A lever latch holds a drone's folding arm open by hooking over this pin, which spans a slot 36 mm high in the middle of a 66 mm high aluminium arm root. The hook fits a 7 mm round and pulls square to the pin with 1 kN when shut and up to 5 kN at full thrust, mostly toward one end of the slot, and at assembly the pin's working face must shift by a few tenths of a millimetre to set the closing force, then stay put under vibration and rain. Build for 400 a year.

The hook needs a round face whose position can be set, so I make the pin an eccentric. Its middle is 7 mm across and stands 0.4 mm off the journals' axis, so half a turn moves it by 0.8 mm. A 10 mm hexagon head turns it, and a nut on the M6 end locks it.

The journals step down from 8 to 6 mm, so that the pin goes in from one side: the eccentric reaches 3.9 mm from the axis and passes the 8 mm hole. Both journals have 0.03 mm play. I turn it from 17-4PH stainless bar, bought already aged to H1025, with a second chucking for the offset. It stands up to rain and needs no hardening afterwards, but it cuts more slowly than 303 and wants carbide tools.

Strength decides the steel. With 5 kN all at one end, the 6 mm journal sees 5000 / 28 = 180 MPa in shear, and annealed 303 yields at about 140. Spread evenly over 36 mm, the load would bend the middle to about 670 MPa, 2.8 times the 240 MPa at which 303 yields. 17-4PH aged to H1025 yields at about 1000 MPa, 1.5 times the stress in bending, and at about 580 in shear, 3.2 times that in the journal. The pin still needs a pull test.

The model, in FreeCAD:

```python
"""Catch pin, of 17-4PH stainless steel aged to H1025. Its head stands on z = 0. It is turned until all play is gone and the lever shuts with 50 N, and then locked by its nut."""

import math

import FreeCAD as App
import Part
from FreeCAD import Vector

HINGE_H = 66
CAM_D = 7
CAM_THROW = 0.4
CATCH_JOURNALS, CATCH_HEAD, CATCH_THREAD = (8, 6), (10, 4), 9
LEVER_H = 36
DOWN = Vector(0, 0, -1)


def rod(start, way, d, length):
    return Part.makeCylinder(d / 2, length, Vector(*start), way)


CATCH_PLAY, CAM_Z = 0.03, (-(HINGE_H + LEVER_H) / 2, -(HINGE_H - LEVER_H) / 2 + 0.5)


def hexagon(flats, length):
    r = flats / 2 / math.cos(math.radians(30))
    points = [Vector(r * math.cos(math.radians(a)), r * math.sin(math.radians(a)), 0) for a in range(0, 360, 60)]
    return Part.Face(Part.makePolygon(points + [points[0]])).extrude(Vector(0, 0, length))


upper, lower = CATCH_JOURNALS
part = hexagon(*CATCH_HEAD).multiFuse([
    rod((0, 0, 0), DOWN, upper - CATCH_PLAY, -CAM_Z[1]),
    rod((0, -CAM_THROW, CAM_Z[1]), DOWN, CAM_D, CAM_Z[1] - CAM_Z[0]),
    rod((0, 0, CAM_Z[0]), DOWN, lower - CATCH_PLAY, HINGE_H + CATCH_THREAD + CAM_Z[0]),
]).removeSplitter()
tip = [e for e in part.Edges if abs(e.CenterOfMass.z + HINGE_H + CATCH_THREAD) < 0.01]
part = part.makeChamfer(0.6, tip)

result = part
Part.show(result)
```
